When a child twists a robot's head, the pinion that turns it must slip on its motor. This hub sits on the motor's shaft and carries that slipping pinion. Heights in mm from the plate on which the motor is mounted.

- Shaft: 4 mm, with a 0.5 deep flat from 1 to 10.
- Two motor screw heads, 2.4 high, 8.5 either side of the shaft.
- Pinion: underside at 5.5, on a friction washer 10.2 × 19 × 1. Its bore is 10 for 3.5, then a recess of 14, 9 deep.
- Spring in the recess: 10 inside, 10 long as fitted, 77 N. Above it lies a shim 8 × 14 × 0.5.
- A cap turns with the pinion; its ceiling is at 22.
- Slip torque: 0.29 N m.
- Required: 2,000 a year, for dry indoor use.

All the faces that guide the clutch should run true to the shaft, so the hub is turned, grooved and reamed in one set-up, from free-cutting steel.

A 20 mm flange, 1.5 mm thick, backs the friction washer. It begins at height 3, which is 0.6 mm above the screw heads. The pinion turns on a journal of 9.95 mm. The journal ends 0.2 mm below the recess's floor, so the spring presses on the pinion and not on the hub.

Above that the hub is 8 mm for spring and shim, with a groove for a 6 mm retaining clip. The groove is the weakest section: 6 mm outside and 4 mm inside leave 15.7 mm², which the spring's 77 N loads with 5 MPa. The top ends at 21.5, 0.5 mm under the cap.

An M3 set screw in the journal grips the shaft's flat. It lies under the pinion, so it is tightened before the pinion goes on.

The part in CadQuery (millimetres):

```python
"""Pan hub; z = 0 is the flange's underside, 3 above the motor's plate. Fast on the motor's shaft, it drives the pinion through a friction washer, which slips at 0.29 N m: 0.75 N m at a held or twisted head."""

from itertools import accumulate
import cadquery as cq

M3 = 3
CHAMFER = 0.4  # lead-in of bores and shafts
LINING = 1
SHIM = 0.5
PAN_SPRING = (13, 1.5, 3, 17, 10)
PAN_HUB_STEPS, PAN_PINION_BORES = [(20, 1.5), (9.95, 4.3), (8, 12.7)], [(10, 3.5), (14, 9)]  # the pinion turns on the hub, with the spring in its recess
PAN_SET_SCREW, PAN_SPRING_Z = 3.6, PAN_HUB_STEPS[0][1] + LINING + PAN_PINION_BORES[0][1]  # along the pan's hub
CLIP_GROOVE = (5.1, 0.8, 6)
PAN_GROOVE = (PAN_SPRING_Z + PAN_SPRING[-1] + SHIM - 0.1, *CLIP_GROOVE[1:])
PAN_SHAFT = 4


def stepped(steps, bore=0.0):
    """Corners (radius, z) of a stepped shaft, chamfered at both ends."""
    ends = [0, *accumulate(length for _, length in steps)]
    corners = [(d / 2, z) for (d, _), z0, z1 in zip(steps, ends, ends[1:]) for z in (z0, z1)]
    (r0, _), (r1, top) = corners[0], corners[-1]
    inside = [(bore / 2 + CHAMFER, top), (bore / 2, top - CHAMFER), (bore / 2, CHAMFER), (bore / 2 + CHAMFER, 0)] if bore > 10 else [(bore / 2, top), (bore / 2, 0)]
    return [(r0 - CHAMFER, 0), (r0, CHAMFER), *corners[1:-1], (r1, top - CHAMFER), (r1 - CHAMFER, top), *inside]


def cross_hole(z, d):
    """The place of a hole that is drilled toward the axis from +x, at z, on the diameter d."""
    return cq.Workplane("YZ", origin=(d / 2, 0, z))


(near, width, d), (journal, _) = PAN_GROOVE, PAN_HUB_STEPS[1]
hub = cq.Workplane("XZ").polyline(stepped(PAN_HUB_STEPS, PAN_SHAFT)).close().revolve(360, (0, 0, 0), (0, 1, 0))

# groove for a DIN 6799 clip
groove = cq.Workplane("XY", origin=(0, 0, near)).circle(d).circle(d / 2).extrude(width)
screw_hole = cross_hole(PAN_SET_SCREW, journal).circle(M3 / 2).extrude(-journal / 2)

result = hub.cut(groove).cut(screw_hole)
```
